Moulder cutterheads slide on to a Ø40 mm arbor and are changed often. This nut clamps them.

- The arbor's thread is M36 × 2, right-hand, and 22 mm long beyond a loose spacer. Outside it, a Ø30 mm end with a 24 mm square lets a second spanner hold the spindle.
- The nut bears on the spacer, Ø58 mm outside, with a Ø41 mm mouth.
- Seen from the nut, the spindle turns anticlockwise at 6,000 rpm.
- The head has no key: clamping alone drives it. The worst case is a knot of 500 N on a 115 mm cutting circle.
- The tool seat may run out by 0.03 mm at most, so the nut must not bend the arbor.
- Resin and dust get on the thread.
- Two per machine, 720 a year.

Friction has to drive the head, so the nut must clamp hard. A knot asks for 500 × 0.0575 = 29 N m. With a friction of 0.15 at a mean radius of 25 mm, that needs 29/(0.15 × 0.025) = 7.7 kN. On the ring between Ø41 and Ø50 mm this is about 12 MPa, which C45 takes easily.

Cutting drags the head clockwise against the spindle, seen from the nut, and a right-hand thread tightens that way.

I turn it from 50 mm hexagon bar, so the flats come with the stock and suit an ordinary spanner. Thread and bearing face are cut in one chucking: a face out of square would press on one side of the spacer and bend the arbor.

It is 20 mm long, ten turns of thread, and fits within the 22 mm on the arbor. Both ends are chamfered by 3.5 mm at the corners, which leaves a nearly round bearing face. Blackening protects it.

The model, in build123d:

```python
"""Arbor nut."""

import math
from build123d import *

ADD, CUT = Mode.ADD, Mode.SUBTRACT
UP = (0, 0, 1)
RIGHT = (1, 0, 0)
AFT = (0, 1, 0)


def about(middle, size):
    return middle - size / 2, middle + size / 2


def polar(r, angle):
    return r * math.cos(math.radians(angle)), r * math.sin(math.radians(angle))


ARBOR_THREAD = 36
ARBOR_NUT_L = 20
ARBOR_NUT_FLATS = 50


def across(axis, at):
    """The sketch plane square to an axis: y and z across X, x and z across Y, x and y across Z."""
    return {"X": Plane.YZ.offset(at), "Y": Plane.XZ.offset(-at), "Z": Plane.XY.offset(at)}[axis]


def pushed(sketch, axis, span, mode):
    extrude(sketch, span[1] - span[0], dir={"X": RIGHT, "Y": AFT, "Z": UP}[axis], mode=mode)


def outline(points, plane):
    """A closed sketch through (u, v), or (u, v, radius) at a rounded corner."""
    with BuildSketch(plane) as sketch:
        Polygon(*[p[:2] for p in points], align=None)
        for u, v, radius in (p for p in points if len(p) > 2):
            fillet(sketch.vertices().sort_by_distance((u, v, 0))[0], radius)
    return sketch.sketch


def rectangle(us, vs, radius=0):
    return [(u, v, radius) if radius else (u, v) for u, v in ((us[0], vs[0]), (us[1], vs[0]), (us[1], vs[1]), (us[0], vs[1]))]


def hexagon(flats):
    return [polar(flats / math.sqrt(3), a) for a in range(0, 360, 60)]


def prism(points, axis, span, mode=ADD):
    pushed(outline(points, across(axis, span[0])), axis, span, mode)


def spun(points, mode=ADD):
    """A profile of (r, z) turned about z."""
    revolve(outline(points, Plane.XZ), Axis.Z, mode=mode)


def stepped(start, *steps, hole=0, lead=0.5, mouth=0):
    """A turned piece along z from start; each step is (diameter, the z at which it ends). Both ends are chamfered by lead, and those of its hole by mouth."""
    points, z = [], start
    for d, end in steps:
        points += [(d / 2, z), (d / 2, end)]
        z = end
    if lead:
        first, last = points[0][0], points[-1][0]
        points = [(first - lead, start), (first, start + lead), *points[1:-1], (last, z - lead), (last - lead, z)]
    inside = [(hole / 2, z - mouth), (hole / 2, start + mouth)] if mouth else []
    spun([(hole / 2 + mouth, start), *points, (hole / 2 + mouth, z), *inside])


def ring(hole, outside, width, lead=0, mouth=0):
    with BuildPart() as part:
        stepped(0, (outside, width), hole=hole, lead=lead, mouth=mouth)
    return part.part


marked = False

corner = ARBOR_NUT_FLATS / math.sqrt(3)
with BuildPart() as nut:
    prism(hexagon(ARBOR_NUT_FLATS), "Z", (0, ARBOR_NUT_L))
    add(ring(ARBOR_THREAD, 2 * corner + 1, ARBOR_NUT_L, 4), mode=Mode.INTERSECT)
    if marked:
        spun(rectangle((ARBOR_NUT_FLATS / 2 + 2, corner + 1), about(ARBOR_NUT_L / 2, 2)), CUT)

result = nut.part
```
